- Shows the customer's name at the middle of a server bezel; changed by customer, 100,000 a year in all.
- Flat area for the name: at least 75 × 10 mm.
- Datum: the badge's centre; x along the bezel, y up, z back, z 0 at the bezel's front.
- Grille: an open cell lies behind the middle. From x ±23 outward a web, 6.6 mm wide, runs along the x axis with its front face at z 4.
- Support: a strip with its front face at z 8 and 2.5 mm holes at (±9, 0). Screws of 2.2 × 7 mm come through its 2 mm from behind.
- The badge must stay level, though both screws are close to its middle.
- It is trim, not a handle, but hands will push on it.
- Indoors, UL 94 V-0, metallic look.

A name that changes by customer wants a cheap separate piece, so this is a PC-ABS V0 moulding with metallic paint. It is 90 × 14 × 4 mm, which leaves a flat of about 87.8 × 11.8 mm inside the rounded edge.

- It is hollow from behind, with 1.5 mm sides and a 2.4 mm face, so that the painted face does not sink over the two bosses. Their walls are almost 1.5 mm thick at the foot, where a 1.5 mm face bears only about 0.9 mm, and the marks would show through the metallic paint in the middle of the name. The pilot holes end at z 2.4, 0.6 mm clear of the screws' tips.
- Its rim ends at z 4, so a push lands on the webs.
- Two cored bosses reach back to the strip at z 8. The screws grip 5 mm, more than two diameters.
- The screws are only 18 mm apart, so four lugs at x ±38 straddle the webs with about 0.2 mm a side and keep the bar level.
- The long unsupported ends are the weak spot: a pull of about 24 N on one would crease it, by estimate.

The part in CadQuery (millimetres):

```python
"""Centre badge."""

from math import radians, tan
import cadquery as cq

DRAFT = 1
WEB_FRONT = 4
WALL = 1.5
FACE = 2.4  # thick enough not to sink over the bosses
PILOT = 1.6
BOSS_D = 4.4
RIB = 1
STRIP_LOW = 8
BADGE_SCREWS = [(-9, 0), (9, 0)]
BADGE_L, BADGE_W = 90, 14
BADGE_LUG_X, BADGE_LUG_Y, BADGE_LUG_Z = 38, 3.5, 6  # lugs straddle the webs and keep it level


def plane_towards(z0, z1):
    """A workplane at z0 that faces z1."""
    return cq.Workplane(cq.Plane(origin=(0, 0, z0), xDir=(1, 0, 0), normal=(0, 0, z1 - z0)))


def block(length, width, z0, z1, draft, radius, edge):
    """A drafted pad or pocket, centred on the origin; radius rounds its corners, and edge its end at z1."""
    plan = cq.Sketch().rect(length, width).vertices().fillet(radius)
    return (
        plane_towards(z0, z1)
        .placeSketch(plan)
        .extrude(abs(z1 - z0), taper=draft)
        .faces(">Z" if z1 > z0 else "<Z")
        .edges()
        .fillet(edge)
    )


def posts(d, z0, z1, draft=DRAFT / 2):
    """Round bosses or cored holes at the screws, d across at z1 and wider at z0."""
    h = abs(z1 - z0)
    return (
        plane_towards(z0, z1)
        .pushPoints(BADGE_SCREWS)
        .circle(d / 2 + h * tan(radians(draft)))
        .extrude(h, taper=draft)
    )


badge_hollow = block(BADGE_L - 2 * WALL, BADGE_W - 2 * WALL, WEB_FRONT, FACE, DRAFT, radius=1, edge=0.5)

lugs = (
    cq.Workplane("XY", origin=(0, 0, FACE))
    .rarray(2 * BADGE_LUG_X, BADGE_W / 2 + BADGE_LUG_Y - 1, 2, 2)
    .rect(RIB, BADGE_W / 2 - BADGE_LUG_Y - 1)
    .extrude(BADGE_LUG_Z - FACE, taper=DRAFT / 2)
)

badge = (
    block(BADGE_L, BADGE_W, WEB_FRONT, 0, 2 * DRAFT, radius=2.5, edge=1)
    .cut(badge_hollow)
    .union(posts(BOSS_D, FACE, STRIP_LOW))
    .cut(posts(PILOT, STRIP_LOW, FACE))
    .union(lugs)
)

result = badge
```
